- Guides seven leads past a motor's holding brake, whose armature turns at 5,000 rpm, and holds the socket in which they end.
- Distances run rearward from the bearing shield's face; radii from the shaft axis.
- Five leads, up to 3 mm thick, leave the shield at radius 44.5. Two more rise from the brake 5 mm back, 7 mm each side of the middle.
- Brake body 82 across to 22; armature 80 across to 32.5. Round them is a 96 mm bore for the first 20 mm.
- Socket: 24.4 wide, 9 high, from 52 to 74, with 2 mm thick ears at 58, 27.5 across and 4 high, flush with its outer side.
- It must pass an opening from 47 to 55, 36 wide, between radii 27.5 and 43.5.
- Two M3 threads in the shield at radius 44.5, 27° each side.
- Leads must lift out when the brake is changed.
- Glass lacing tape, 2.5 wide and 0.3 thick, is tied round duct and leads from 29 to 31.5, and round duct and socket from 53 to 55.5.
- About 100 °C; 1,500 a year.

Between the brake at radius 41 and the bore at radius 48 there are 7 mm for leads and duct together. That calls for a thin insulating shape with a step in it, which a mould gives in one piece. Glass-filled PBT is still stiff enough at 100 °C, and the grade is flame-retardant.

It is an open trough, 28 mm wide with 1.5 mm walls, so the leads lift out and the tool parts along the rim. The floor runs 0.4 mm above the still brake body and 1.4 mm above the turning armature. The rim's corners clear the bore by 0.9 mm.

Right behind the armature, from 33 to 46 mm, the floor drops to radius 30. There it forms a cradle that fits through the opening. Notches in its walls take the socket's ears and hold it against the pull of the plug. The notches and the trough are open outward, so lacing tape keeps socket and leads in, and is cut to lift them out. Under the floor the tape still clears the armature by at least 1.1 mm.

A 20 x 9 mm gap in the floor lets the brake's leads rise into the trough. Two feet, 3.5 mm thick, take the M3 screws from the rear. Their holes run across the tool's draw, so a slide with two pins forms them from the shield's end.

The model, in CadQuery:

```python
"""Lead duct. An open trough, so the leads lift out of it, and it comes off for a change of the brake.

The origin is on the shaft axis, in the plane of the shield's face. z runs forward, so distances rearward are negative; y points away from the axis, to the trough's open side.
"""

import cadquery as cq
from math import atan2, cos, degrees, hypot, radians, sin, tan

CLEAR = {3: 3.4, 4: 4.5, 5: 5.5, 6: 6.6}
FLANGE_W = 144
AXIS_H = FLANGE_W / 2
LEAD_R = 44.5
DUCT_W, DUCT_T, DUCT_H, DUCT_TOP, DUCT_L, MOULD_DRAFT = 28, 1.5, 41.4, 45, 62, 1
DUCT_SLOPE, CRADLE_H, CRADLE_TOP = (-33, -46), 30, 40.5          # behind the armature it drops to a cradle for the motor socket
FOOT_ANGLE, FOOT_D, FOOT_T, OUTLET_GAP = 27, 6.4, 3.5, (20, 9)
LATCH_Z, LATCH_T, LATCH_H = -58, 2, 4                            # the socket's ears lie in notches of the cradle


def polar(r, angle):
    return r * cos(radians(angle)), r * sin(radians(angle))


def lean(height, draft):
    return height * tan(radians(draft))


DUCT_SCREWS = [polar(LEAD_R, way * FOOT_ANGLE) for way in (-1, 1)]
DUCT_FEET = [(y, x) for x, y in DUCT_SCREWS]
DUCT_FLOOR = [(0, DUCT_H), (DUCT_SLOPE[0], DUCT_H), (DUCT_SLOPE[1], CRADLE_H), (-DUCT_L, CRADLE_H)]
DUCT_RIM = [(0, DUCT_TOP), (DUCT_SLOPE[0], DUCT_TOP), (DUCT_SLOPE[1] + 2, CRADLE_TOP), (-DUCT_L, CRADLE_TOP)]
SIDE_VIEW = cq.Plane(origin=(0, 0, 0), xDir=(0, 0, 1), normal=(-1, 0, 0))


def duct_half(height, less=0):
    return DUCT_W / 2 - less - lean(DUCT_TOP - height, MOULD_DRAFT)


def duct_body(less=0):
    """The duct's outside, or with less its trough, which is open at the top."""
    floor = [(z - less / 2 * (0 > z > -DUCT_L), h + less) for z, h in DUCT_FLOOR]
    upper, lower = [cq.selectors.NearestToPointSelector((0, h, z)) for z, h in floor[1:3]]
    side = (
        cq.Workplane(SIDE_VIEW)
        .polyline([(z, h + less) for z, h in DUCT_RIM] + floor[::-1])
        .close()
        .extrude(DUCT_W, both=True)
        .edges(upper + lower)
        .fillet(4)
    )
    section = (
        cq.Workplane("XY")
        .polyline([(way * duct_half(h, less), h) for way, h in ((-1, 0), (1, 0), (1, AXIS_H), (-1, AXIS_H))])
        .close()
        .extrude(-DUCT_L)
    )
    return side.intersect(section)


def latch_notches():
    return (
        cq.Workplane(cq.Plane(origin=(0, CRADLE_TOP - LATCH_H, LATCH_Z), xDir=(1, 0, 0), normal=(0, 1, 0)))
        .rect(DUCT_W, LATCH_T + 0.1)
        .extrude(LATCH_H, taper=-MOULD_DRAFT)
    )


duct = duct_body()
for x, y in DUCT_FEET:
    way = x / abs(x)
    root = (way * (DUCT_W / 2 - DUCT_T), (DUCT_H + DUCT_TOP) / 2)
    foot = cq.Workplane("XY").center(x, y).circle(FOOT_D / 2).extrude(-FOOT_T)
    arm = (
        cq.Workplane("XY")
        .transformed(
            offset=((x + root[0]) / 2, (y + root[1]) / 2, 0),
            rotate=(0, 0, degrees(atan2(y - root[1], x - root[0]))),
        )
        .rect(hypot(x - root[0], y - root[1]), DUCT_TOP - DUCT_H)
        .extrude(-FOOT_T)
    )
    duct = duct.union(foot.union(arm))

# the brake's leads come up here
outlet = cq.Workplane("XY").center(0, DUCT_H).rect(OUTLET_GAP[0], 4 * DUCT_T).extrude(-OUTLET_GAP[1])
screw_holes = cq.Workplane("XY").pushPoints(DUCT_FEET).circle(CLEAR[3] / 2).extrude(-FOOT_T)

result = duct.cut(duct_body(DUCT_T)).cut(latch_notches()).cut(outlet).cut(screw_holes)
```
